This is the disc that shuts a bellows-sealed vacuum valve. Heights are from its sealing face.

- Below: a flat steel seat, 30 mm bore, 47 mm outside. Sealing is by a 31.34 x 3.53 mm FKM O-ring, squeezed about 20% when metal meets metal. The ring must stay put when the disc lifts.
- Above: a 316L bellows of 0.1 mm wall, whose 29 mm cuff sits from 4 to 6 mm. A spring, 26.5 mm outside and 18.5 mm inside, stands at 6 mm and needs centring.
- The stem's 17 mm shoulder rests at 18 mm; its M8 stud is 10.5 mm long.

The closing force is 550 N at most, of which 330 N squeezes the ring. The disc must pass a 52.4 mm throat. One side sees vacuum and process gas at 150 °C, the other air, and no leak path may join them. 1,500 a year.

Turned from 316L, like the bellows it is welded to. The disc is 44 mm across, which covers the seat's bore, leaves room for the O-ring and passes the throat with 4.2 mm all round.

The O-ring lies in a 60 degree dovetail, 2.8 mm deep: (3.53 - 2.8) / 3.53 = 21% squeeze. Its throat is 3.06 mm after rounding the lips, narrower than the cord, so the ring can't drop out. A 6.2 mm hole lets the cutter in, and vents the groove.

Over the groove only 1.2 mm of metal is left. With 330 N on the ring and 220 N at the rim, bending there is about 120 MPa, which annealed 316L carries.

A 28.98 mm step takes the bellows' cuff and seats the spring. The 17 mm boss centres the spring. Its M8 thread is blind, with 2.3 mm of metal under the drill's point, so no thread leads into the vacuum.

The model, in build123d:

```python
"""Poppet. The bellows' cuff fits over its step; its boss centres the spring and takes the stem in a blind thread."""

from math import radians, tan
from build123d import *

M8 = 8
M8_CORE = 6.8
EDGE = 0.3
POPPET_D, POPPET_T = 44, 4
BOSS_D, BOSS_H, BOSS_TAP, BOSS_DRILL = 17, 18, 12.5, 14.5
SEAL_D = 35
SEAL_CORD = 3.53
DOVETAIL_W, DOVETAIL_H, DOVETAIL_ANGLE, DOVETAIL_R, ENTRY_D = 6, 2.8, 60, 0.2, 6.2
BELLOWS_ID = 29
CUFF_L, CUFF_PLAY = 2, 0.02
UP = (Align.CENTER, Align.CENTER, Align.MIN)


def corners(sketch, *places):
    """The sketch's vertices at these places."""
    return [sketch.vertices().sort_by_distance((*place, 0))[0] for place in places]


def point(d):
    """The length of a 140 degree drill's point."""
    return d / 2 / tan(radians(70))


def drilled(d, depth):
    """The room that a drill leaves, from its mouth along -z."""
    with BuildPart() as room:
        with BuildSketch(Plane.XZ):
            Polygon((0, 0), (0, -depth - point(d)), (d / 2, -depth), (d / 2, 0), align=None)
        revolve()
    return room.part


step, back = (BELLOWS_ID - CUFF_PLAY) / 2, POPPET_T + CUFF_L
with BuildPart() as poppet:
    with BuildSketch(Plane.XZ) as half:
        Polygon((0, 0), (POPPET_D / 2, 0), (POPPET_D / 2, POPPET_T), (step, POPPET_T), (step, back),
                (BOSS_D / 2, back), (BOSS_D / 2, BOSS_H), (0, BOSS_H), align=None)
        chamfer(corners(half, (POPPET_D / 2, 0), (POPPET_D / 2, POPPET_T), (BOSS_D / 2, BOSS_H)), EDGE)
        with Locations((SEAL_D / 2, DOVETAIL_H / 2)):
            Trapezoid(DOVETAIL_W, DOVETAIL_H, DOVETAIL_ANGLE, rotation=180, mode=Mode.SUBTRACT)
        fillet(corners(half, ((SEAL_D - SEAL_CORD) / 2, 0), ((SEAL_D + SEAL_CORD) / 2, 0)), DOVETAIL_R)
    revolve()
    with Locations((0, SEAL_D / 2)):  # lets the cutter in, and vents the groove
        Hole(ENTRY_D / 2, DOVETAIL_H)
        Cone(ENTRY_D / 2 + EDGE, ENTRY_D / 2, EDGE, align=UP, mode=Mode.SUBTRACT)
    with Locations((0, 0, BOSS_H)):
        CounterSinkHole(M8 / 2, M8 / 2 + EDGE, BOSS_TAP, 90)
        add(drilled(M8_CORE, BOSS_DRILL), mode=Mode.SUBTRACT)

result = poppet.part
```
